A water hose hangs from the end of this arm, which swivels on top of a cleaning robot. Let x run along the arm from the swivel's upright axis.

- x = 0: a 20 mm spindle passes through, with a 44 mm hub below and a 37 mm washer above, clamped by a nut on top. Inside the arm, a sleeve round the spindle, 32 mm across and 40.6 mm long, keeps that nut from crushing the walls.
- x = 113: a valve post on top is joined to a water block inside by two M5 cap screws from below, at (−9, −9) and (9, 9) mm from that point. Between them an O-ring, 14 mm outside with 2.5 mm cord, lies within the arm's top and wants about 20% squeeze.
- x = 141 to 165: a pipe fitting inside, to be seen from above.
- x = −50 and 690: end blocks 16 mm long, each held by an M4 screw from both sides.

A nut 30 mm across flats must fit inside. The hose weighs 30 N and pulls 100 N outward. Outdoors; 150 a year.

Everything lies inside or on flat faces, so I use square tube: 6063-T6, 45 × 45 × 2 mm, sawn to 756 mm, drilled and anodised. Its 41 mm inside passes the nut, which is 34.6 mm over its corners. The 2 mm wall also sets the O-ring: 2.5 mm of cord squeezed to 2 mm is 20%.

Strength is no issue. At the spindle's 20.2 mm holes the section modulus is about 3,060 mm³, and 30 N at 0.7 m gives 7 MPa.

The other holes follow the joints. The top wall has a 14 mm hole for the O-ring, two of 5.5 mm for the post's screws and an 18 mm sight hole at x = 142. Below the post, two 10 mm holes let the screws' 8.5 mm heads and the key through. The end blocks get 4.5 mm holes in both sides.

The model, in CadQuery:

```python
"""Arm."""

import cadquery as cq

CLEAR = {3: 3.4, 4: 4.5, 5: 5.5, 6: 6.6, 8: 9, 10: 11}
BIG = (20, 42, 12)
ARM = 45
ARM_WALL = 2
ARM_X = (-58, 698)
PLUG_L, SIGHT_D, SIGHT_X = 16, 18, 142
FOOT_RING = (9, 2.5)
KEY_HOLE = 10
INLET_X = 113
INLET_SCREWS = ((-9, -9), (9, 9))

SPINDLE_HOLE = BIG[0] + 0.2
PLUG_X = (ARM_X[0] + PLUG_L / 2, ARM_X[1] - PLUG_L / 2)
FOOT_RING_D = FOOT_RING[0] + 2 * FOOT_RING[1]


def make_arm():
    """The swivel's axis is z; the tube's middle is z = 0."""
    screws = [(INLET_X + x, y) for x, y in INLET_SCREWS]
    return (
        cq.Workplane("YZ", origin=(ARM_X[0], 0, 0))
        .rect(ARM, ARM)
        .rect(ARM - 2 * ARM_WALL, ARM - 2 * ARM_WALL)
        .extrude(ARM_X[1] - ARM_X[0])
        .copyWorkplane(cq.Workplane("XY"))
        .circle(SPINDLE_HOLE / 2)
        .cutBlind(ARM, both=True)
        # over the water block's pipe fitting
        .pushPoints([(SIGHT_X, 0)])
        .circle(SIGHT_D / 2)
        .cutBlind(ARM)
        # an O-ring lies here, squeezed to the wall's thickness between water block and post
        .pushPoints([(INLET_X, 0)])
        .circle(FOOT_RING_D / 2)
        .cutBlind(ARM)
        .pushPoints(screws)
        .circle(CLEAR[5] / 2)
        .cutBlind(ARM)
        # for the screws' heads and the key
        .pushPoints(screws)
        .circle(KEY_HOLE / 2)
        .cutBlind(-ARM)
        .copyWorkplane(cq.Workplane("XZ"))
        .pushPoints([(x, 0) for x in PLUG_X])
        .circle(CLEAR[4] / 2)
        .cutBlind(ARM, both=True)
    )


result = make_arm()
```
